Turning 90° at each half cycle, this rotor joins a pump to a tank or to a needle, in hot oil at up to 120 °C. It runs in a hardened liner with a 12 mm bore. Lengths count from the plane of the liner's two ports, which are 4 and 5 mm across and 90° apart. The pump's oil enters at the bore's open end, 24 mm to one side. On the other side a thrust bearing, 8 × 16 × 5 mm, bears on the rotor at 25.3 mm, a cover with a 9 mm hole follows, and a 6 mm coupling bore spans 35 to 47 mm, with its set screw at 40 mm. A blocked needle brings 58 bar and the motor 0.65 N·m. The ports must never connect, leakage between them must stay well under 1% of a dose, and no oil may reach the bearing. 200 a year, plus spares.

Only a close running fit separates the two ports, so wear decides the material: 420 stainless, turned, hardened to 50 HRC, ground in one holding and hard-chromed. The body is ground to 11.96 mm, and 0.01 mm of chrome all round leaves 0.02 mm of play in the bore.

Oil enters a 6 mm hole along the axis and leaves by a 4 mm cross hole. That hole spans 39° of the surface, and the liner has 46° of land between its ports, so one closes before the other opens.

A groove 19 mm from the ports takes an O-ring of 1.5 mm cord, which keeps oil from the bearing. The shoulder at 25.3 mm passes on 5.8 MPa × 113 mm² = 660 N of thrust. Beyond it the shaft steps down to 8 and then 6 mm nominal. Full motor torque puts about 20 MPa into the stem, where a 10 mm long flat takes the set screw.

CAD program (build123d, mm):

```python
"""Valve rotor."""

import math
from dataclasses import dataclass
from build123d import *

UP = (0, 0, 1)
TO_REAR = (1, 0, 0)
ON, UNDER = (Align.CENTER, Align.CENTER, Align.MIN), (Align.CENTER, Align.CENTER, Align.MAX)
POINT = math.tan(math.radians(20))  # height of a 140 degree drill point, for each mm of radius
LEAD_IN = 0.5  # chamfer at the mouth of every reamed or bored hole


@dataclass(frozen=True)
class Holes:
    """Like holes: their mouths, the way they go in, and their size."""
    name: str
    spots: list
    into: tuple
    d: float
    depth: float
    kind: str = "drilled"  # or tapped, reamed, bored, flat
    blind: bool = False
    sink: tuple = (0, 0)  # counterbore, diameter and depth
    pitch: float = 0
    run_on: float = 0  # how much further the first drill goes
    cone: float = 0  # diameter of a 90 degree countersink

    @property
    def pilot(self):
        return {"tapped": round(self.d - self.pitch + 0.01, 1), "reamed": round(self.d - 0.2, 1)}.get(self.kind, self.d)


def mouths(holes, down=0):
    """A place in each hole, with z pointing out of it."""
    return [Location(Plane(Vector(spot) + Vector(holes.into) * down, z_dir=-Vector(holes.into))) for spot in holes.spots]


def drill(*groups):
    """Cuts these holes in the part that is being built."""
    for holes in groups:
        with Locations(*mouths(holes)):
            Cylinder(holes.d / 2, holes.depth, align=UNDER, mode=Mode.SUBTRACT)
            if holes.sink[1]:
                Cylinder(holes.sink[0] / 2, holes.sink[1], align=UNDER, mode=Mode.SUBTRACT)
            if holes.cone:
                Cone(holes.d / 2, holes.cone / 2, (holes.cone - holes.d) / 2, align=UNDER, mode=Mode.SUBTRACT)
            if holes.kind in ("reamed", "bored"):
                Cone(holes.d / 2, holes.d / 2 + LEAD_IN, LEAD_IN, align=UNDER, mode=Mode.SUBTRACT)
        if holes.blind and holes.kind not in ("bored", "flat"):
            radius = holes.pilot / 2
            with Locations(*mouths(holes, holes.depth + holes.run_on)):
                Cone(0, radius, radius * POINT, align=UNDER, mode=Mode.SUBTRACT)
                if holes.run_on:
                    Cylinder(radius, holes.run_on, align=ON, mode=Mode.SUBTRACT)


def outline(corners):
    """The face within these corners."""
    if sum(a[0] * b[1] - a[1] * b[0] for a, b in zip(corners, corners[1:] + corners[:1])) < 0:
        corners = corners[::-1]
    with BuildSketch() as shape:
        Polygon(*[corner[:2] for corner in corners], align=None)
        for u, v, *radius in corners:
            if any(radius):
                fillet(shape.vertices().sort_by_distance((u, v, 0))[0], radius[0])
    return shape.sketch


def lathe_section(outside, inside=None):
    """Half the section of a turned piece, from its outside and its bore as (radius, z), both rising."""
    inside = inside or [(0, outside[0][1]), (0, outside[-1][1])]
    return Plane.XZ * outline(outside + inside[::-1])


def seal_groove(radius, z):
    """The groove for an O-ring of 1.5 cord, squeezed by a fifth, as part of a rising profile."""
    root = round(radius, 1) - GROOVE_DEPTH
    return [(radius, z - GROOVE_W / 2), (root, z - GROOVE_W / 2), (root, z + GROOVE_W / 2), (radius, z + GROOVE_W / 2)]


GROOVE_W = 2
GROOVE_DEPTH = 1.2
BLOCK_FAR = 30
ROTOR_D, JOURNAL_D, STEM_D, FLAT = 12, 8, 6, 0.5
VALVE_BEARING_W = 5
PROUD = 0.3  # the liner stands this far out of the block that holds it, more than its length varies, so that the cover clamps it
LINER_END = -24
LINER_TOP = BLOCK_FAR + PROUD
ROTOR_SHOULDER = LINER_TOP - VALVE_BEARING_W
ROTOR_PORT = 4
CHROME = 0.01  # it brings the rotor's play to 0.02, which passes about 0.3% of a dose
ROTOR_R, ROTOR_JOURNAL_R, ROTOR_TIP, ROTOR_SEAL, ROTOR_END = ROTOR_D / 2 - 0.01 - CHROME, JOURNAL_D / 2 - 0.01 - CHROME, LINER_END + 0.5, 19, 46
ROTOR_STEM_R = STEM_D / 2 - CHROME  # chromed, it is h7 in the coupling's bore
ROTOR = [(ROTOR_R - 0.6, ROTOR_TIP), (ROTOR_R, ROTOR_TIP + 0.6), *seal_groove(ROTOR_R, ROTOR_SEAL), (ROTOR_R, ROTOR_SHOULDER), (ROTOR_JOURNAL_R, ROTOR_SHOULDER),
         (ROTOR_JOURNAL_R, BLOCK_FAR + 1), (ROTOR_STEM_R, BLOCK_FAR + 2), (ROTOR_STEM_R, ROTOR_END - 0.5), (ROTOR_STEM_R - 0.5, ROTOR_END)]
STEM_FLAT_L = 10
ROTOR_PASSAGE = Holes("passage", [(0, 0, ROTOR_TIP)], UP, 6, 1.5 - ROTOR_TIP, blind=True)
ROTOR_CROSS = Holes("port", [(-ROTOR_R, 0, 0)], TO_REAR, ROTOR_PORT, 5.5, blind=True)


def shaft_flat(d, end, length):
    """The flat for a set screw, on the -x side of a shaft along z."""
    with Locations((FLAT - d / 2, 0, end)):
        Box(d, d, length, align=(Align.MAX, Align.CENTER, Align.MAX), mode=Mode.SUBTRACT)


with BuildPart() as rotor:
    revolve(lathe_section(ROTOR), Axis.Z)
    shaft_flat(STEM_D, ROTOR_END, STEM_FLAT_L)
    drill(ROTOR_PASSAGE, ROTOR_CROSS)

result = rotor.part
```
